In a robot's forearm drive, a belt pulley at the rear must turn the input of a hollow reducer further forward, while cables pass through the middle. Design the link between them. Positions x run forward along the axis.

- Through the middle: a guard tube of 48 mm, which turns more slowly.
- Pulley: bore 55, from x = 27 to 47, bonded on. Two M4 set screws, 90° apart at x = 42, hold it while the bond cures.
- Ball bearing 55 × 72 × 9, from x = 47 to 56. It only supports; the reducer locates the link.
- Reducer input: face at x = 180, 74 mm across, six M3 threads on a 67 mm circle, and a centring recess 56 wide and 3 deep.
- A fixed bush ends at x = 26. A fixed guard of 31 mm inner radius surrounds the link as far as x = 162.
- 3.4 N m at peak, 2,750 rpm, dry.
- 600 a year.

Torque hardly matters here. Even where the wall is thinnest, 2 mm under the set screws' flats, 3.4 N m makes about 0.4 MPa of shear. Bore and bearing set the sizes, and low inertia favours aluminium: 6061-T6, turned from tube, drilled and anodised.

The bore is 50 mm, 1 mm clear of the guard tube all round. The rear end is 55 mm outside for pulley and bearing, which slide on from behind. From there to the flange the tube is 58 mm, which leaves 2 mm to the fixed guard. The step lies at x = 56.5, 0.5 mm past the bearing, so the bearing can't fight the reducer over the tube's position.

At the front, a flange 74 mm across and 5 mm thick takes six M3 screws. A spigot of 55.96 mm, 2.5 mm long, centres it in the recess without touching bottom. Two flats, 0.5 mm deep, keep the set screws' marks below the surface, so the pulley can come off again.

CAD program (CadQuery, mm):

```python
"""J4 drive tube. It is drawn along z, which is the brief's x; x and y here lie across the axis."""

import cadquery as cq

PILOT_PLAY = 0.04  # comes off each spigot; twice that over 100 mm
FLOAT = 0.5  # end room of a support bearing, whose shaft a reducer locates
CLEAR = {3: 3.4, 4: 4.5, 5: 5.5, 6: 6.6, 8: 9, 10: 11, 12: 13.5, 16: 18}  # ISO 273, medium; only M16 is wider

J4_INPUT_X = 180
J4_INPUT = 74
J4_BORE = 50
J4_BEARING = (55, 72, 9)
BARREL_REAR = 56


def shaft_of(d):
    return (d - PILOT_PLAY * (2 if d > 100 else 1)) / 2


def set_flats(d, z, length, width):
    """Flats on a shaft for two set screws, along +x and +y."""
    at = d / 2 - SET_FLAT
    flat_x = cq.Workplane("XY", origin=(at, 0, z)).box(2, length, width, centered=(False, True, True))
    flat_y = cq.Workplane("XY", origin=(0, at, z)).box(length, 2, width, centered=(True, False, True))
    return flat_x, flat_y


DRIVE_TUBE_END, DRIVE_TUBE_FLANGE, DRIVE_TUBE_SPIGOT, J4_SET_X, SET_FLAT = 27, 5, 56, 42, 0.5
DRIVE_TUBE_PROFILE = [
    (J4_BORE / 2, DRIVE_TUBE_END),
    (J4_BEARING[0] / 2 - 0.6, DRIVE_TUBE_END),
    (J4_BEARING[0] / 2, DRIVE_TUBE_END + 0.6),
    (J4_BEARING[0] / 2, BARREL_REAR + FLOAT),
    (29, BARREL_REAR + FLOAT),
    (29, J4_INPUT_X - DRIVE_TUBE_FLANGE),
    (J4_INPUT / 2, J4_INPUT_X - DRIVE_TUBE_FLANGE),
    (J4_INPUT / 2, J4_INPUT_X),
    (shaft_of(DRIVE_TUBE_SPIGOT), J4_INPUT_X),
    (shaft_of(DRIVE_TUBE_SPIGOT), J4_INPUT_X + 2),
    (DRIVE_TUBE_SPIGOT / 2 - 0.5, J4_INPUT_X + 2.5),
    (J4_BORE / 2, J4_INPUT_X + 2.5),
]

tube = cq.Workplane("XZ").polyline(DRIVE_TUBE_PROFILE).close().revolve(360, (0, 0, 0), (0, 1, 0))

screws = (
    cq.Workplane("XY", origin=(0, 0, J4_INPUT_X))
    .polarArray(67 / 2, 0, 360, 6)
    .circle(CLEAR[3] / 2)
    .extrude(-(DRIVE_TUBE_FLANGE + 1))
)
flat_x, flat_y = set_flats(J4_BEARING[0], J4_SET_X, 16, 6)

result = tube.cut(screws).cut(flat_x).cut(flat_y)
```
